- First gear of a toy's foot drive, on the motor's shaft.
- Shaft: 2 mm, knurled steel. Datum: the end of the motor's boss, from which 7.4 mm of shaft stands out.
- It drives an acetal wheel of 31 teeth, module 0.5, 20°, profile shift −0.35, at 3.1:1. Centre distance 10.13 mm.
- The wheel's 2 mm face lies from 0.6 to 2.6 mm.
- Speed: 12,500 rpm. Torque: up to 4.2 mN m when a child shoves the toy.
- It must run quietly, and stay on the shaft without glue or a key.
- 200,000 a year.

A ratio of 3.1 to a 31-tooth wheel means 10 teeth. So few would be undercut at the root, so the profile is shifted by +0.35, opposite to the wheel's shift, and the roots are fully rounded.

The load is tiny: 4.2 mN m at 2.5 mm radius is 1.7 N. Noise and grip matter more. PA6 is quiet at 12,500 rpm against an acetal wheel, and it stretches without cracking. The bore is 1.96 mm, so the knurled shaft strains it by 2%, while 0.97 mm of wall remains under the tooth roots.

It is 4 mm long although the wheel is only 2 mm wide; the rest is grip on the shaft. Seated 0.3 mm off the boss, it overlaps the wheel on both sides. A lead-in on the motor's side starts the press. It is pin gated on the far face, so no vestige can rub on the motor.

CAD program (build123d, mm):

```python
"""Pinion, along z: its face toward the motor is z = 0, 0.3 mm beyond the end of the motor's boss."""

import math
from build123d import *

LEAD_IN = 0.4
DC_MOTOR_SHAFT = 2  # shaft diameter; its knurl is drawn plain
SHIFT, BACKLASH, PINION = 0.35, 0.08, 10
MODULES = (0.7, 0.5, 0.5, 0.5)
PINION_W = 4
PINION_PRESS = 0.04


def slope(angle):
    return math.tan(math.radians(angle))


def polar(r, angle):
    return r * math.cos(math.radians(angle)), r * math.sin(math.radians(angle))


def turned(profile, plane, closed=True):
    """A profile of (radius, height) revolved about the plane's normal; closed to the axis, or else a ring."""
    points = [(0, profile[0][1])] * (closed and profile[0][0] > 0) + list(profile) + [(0, profile[-1][1])] * (closed and profile[-1][0] > 0)
    section = Face(Wire.make_polygon([(r, 0, h) for r, h in points]))
    return plane.location * Solid.revolve(section, 360, Axis.Z)


def bore(d, start, end, plane, draft=0.0):
    """A hole from start to end, with a lead-in at its mouth."""
    way, r = math.copysign(1, end - start), d / 2
    return turned([(r + LEAD_IN + 0.1, start - way * 0.1), (r, start + way * LEAD_IN), (r - abs(end - start) * slope(draft), end)], plane)


def toothed(teeth, module, shift):
    """An involute wheel of 20 degrees with fully rounded roots, and a tooth on +x."""
    pitch, step = module * teeth / 2, 360 / teeth
    base, tip, root = pitch * math.cos(math.radians(20)), pitch + module * (1 + shift), pitch - module * (1.45 - shift)
    involute = lambda r: math.degrees(math.sqrt(max(r / base, 1) ** 2 - 1) - math.acos(min(base / r, 1)))
    thick = module * (math.pi / 2 + 2 * shift * slope(20)) - BACKLASH - (0.04 if shift > 0 else 0)
    half = lambda r: math.degrees(thick / 2 / pitch) + involute(pitch) - involute(r)
    tip -= 0.06 if shift > 0 else 0  # keeps a land on a pinion's tips
    flank = [(r, half(r)) for r in (base, (base + tip) / 2, tip)]
    foot = half(base)
    neck = min(root + base * math.radians(step / 2 - foot), base)  # where the root's arc begins
    edges = []
    for k in range(teeth):
        mid = k * step
        up, down = ([polar(r, mid + way * a) for r, a in flank] for way in (-1, 1))
        edges += [Edge.make_three_point_arc(*up), Edge.make_line(up[-1], down[-1]), Edge.make_three_point_arc(*down[::-1])]
        edges.append(Edge.make_three_point_arc(polar(neck, mid + foot), polar(root, mid + step / 2), polar(neck, mid + step - foot)))
        edges += [Edge.make_line(polar(neck, mid + a), polar(base, mid + a)) for a in (foot, step - foot) if neck < base]
    return Face(Wire(edges))


with BuildPart() as pinion:
    extrude(toothed(PINION, MODULES[-1], SHIFT), PINION_W, dir=(0, 0, 1))
    add(bore(DC_MOTOR_SHAFT - PINION_PRESS, 0, 6, Plane.XY), mode=Mode.SUBTRACT)

result = pinion.part
```
